This part opens and shuts a stove's air inlet from the front. Datum: its pivot, on the underside of the flat steel floor; x right, y back.

The inlet is a round-ended slot in the floor, 26 mm wide, from 31 to 85 mm from the pivot, on a line 19° back from the x axis. Shut, it must be covered all round; open, at least 1,100 mm² must be free.

The pivot is a 9.8 mm bush. A spring on it presses the part against the floor with about 130 N, and friction holds the setting. The front trim's outer face is at y -70. Its slot runs from x -27 to 53, 19 to 37 mm below the floor, and its ends limit the travel.

A wooden knob goes 23 mm over the end, with an M4 screw 11 mm from the tip. It must stay 10 mm clear of the trim. The place is hot and dusty. 2,000 a year.

One piece can be both valve and lever: a flat blade that rubs on the floor, and an arm that steps down to the slot in the trim. It is 4 mm S355, laser cut and bent twice, with the pivot and the M4 thread made in a jig, then painted.

The blade is 32 mm wide and reaches 88 mm from the pivot, so it laps the inlet by 3 mm all round.

The arm is 26 mm wide. In the 80 mm slot this allows a swing of 39.5°, which moves the blade almost wholly off the inlet and frees about 1,250 mm². A narrower arm would swing further than the valve needs.

After 40 mm the arm drops 26 mm, which brings its 4 mm thickness to the middle of the slot's height. It ends 128 mm from the pivot, so the knob stays clear of the trim at both ends of travel. The pivot hole is 10 mm, for free turning on the bush.

CAD program (FreeCAD, mm):

```python
"""Damper. The origin is the pivot, on the face that rubs on the floor."""

import FreeCAD as App
import Part
from FreeCAD import Vector

DAMPER_T = 4
DAMPER_W = 26
DAMPER_L = 128
DAMPER_KNEE = 40
DAMPER_DROP = 26
KERF_DEEP = 23
KNOB_SCREW = 12
INLET_R = (44, 72)
BLADE_W = 32
BLADE_ANGLE = -9.5
BUSH_D = 10


def bend(shape, y, z):
    """Edge across the sheet at the given corner of its section."""
    corner = Vector(0, y, z)
    return min(shape.Edges, key=lambda e: e.CenterOfMass.distanceToPoint(corner))


section = [
    (0, 0),
    (-DAMPER_KNEE, 0),
    (-DAMPER_KNEE, -DAMPER_DROP),
    (-DAMPER_L, -DAMPER_DROP),
    (-DAMPER_L, -DAMPER_DROP - DAMPER_T),
    (-DAMPER_KNEE + DAMPER_T, -DAMPER_DROP - DAMPER_T),
    (-DAMPER_KNEE + DAMPER_T, -DAMPER_T),
    (0, -DAMPER_T),
    (0, 0),
]
wire = Part.makePolygon([Vector(-DAMPER_W / 2, y, z) for y, z in section])
damper = Part.Face(wire).extrude(Vector(DAMPER_W, 0, 0))
# outside of the bends, then inside
damper = damper.makeFillet(2 * DAMPER_T, [
    bend(damper, -DAMPER_KNEE, 0),
    bend(damper, -DAMPER_KNEE + DAMPER_T, -DAMPER_DROP - DAMPER_T),
])
damper = damper.makeFillet(DAMPER_T, [
    bend(damper, -DAMPER_KNEE + DAMPER_T, -DAMPER_T),
    bend(damper, -DAMPER_KNEE, -DAMPER_DROP),
])

# the blade
r = BLADE_W / 2
length = INLET_R[1]
outline = Part.Wire([
    Part.LineSegment(Vector(0, -r, 0), Vector(length, -r, 0)).toShape(),
    Part.Arc(Vector(length, -r, 0), Vector(length + r, 0, 0), Vector(length, r, 0)).toShape(),
    Part.LineSegment(Vector(length, r, 0), Vector(0, r, 0)).toShape(),
    Part.Arc(Vector(0, r, 0), Vector(-r, 0, 0), Vector(0, -r, 0)).toShape(),
])
blade = Part.Face(outline).extrude(Vector(0, 0, -DAMPER_T))
blade.rotate(Vector(0, 0, 0), Vector(0, 0, 1), BLADE_ANGLE)

bush_hole = Part.makeCylinder(BUSH_D / 2, 10, Vector(0, 0, 0), Vector(0, 0, -1))
screw_hole = Part.makeCylinder(
    4 / 2,
    10,
    Vector(0, KERF_DEEP - KNOB_SCREW - DAMPER_L, -DAMPER_DROP),
    Vector(0, 0, -1),
)

result = damper.fuse(blade).cut(bush_hole).cut(screw_hole).removeSplitter()
Part.show(result)
```
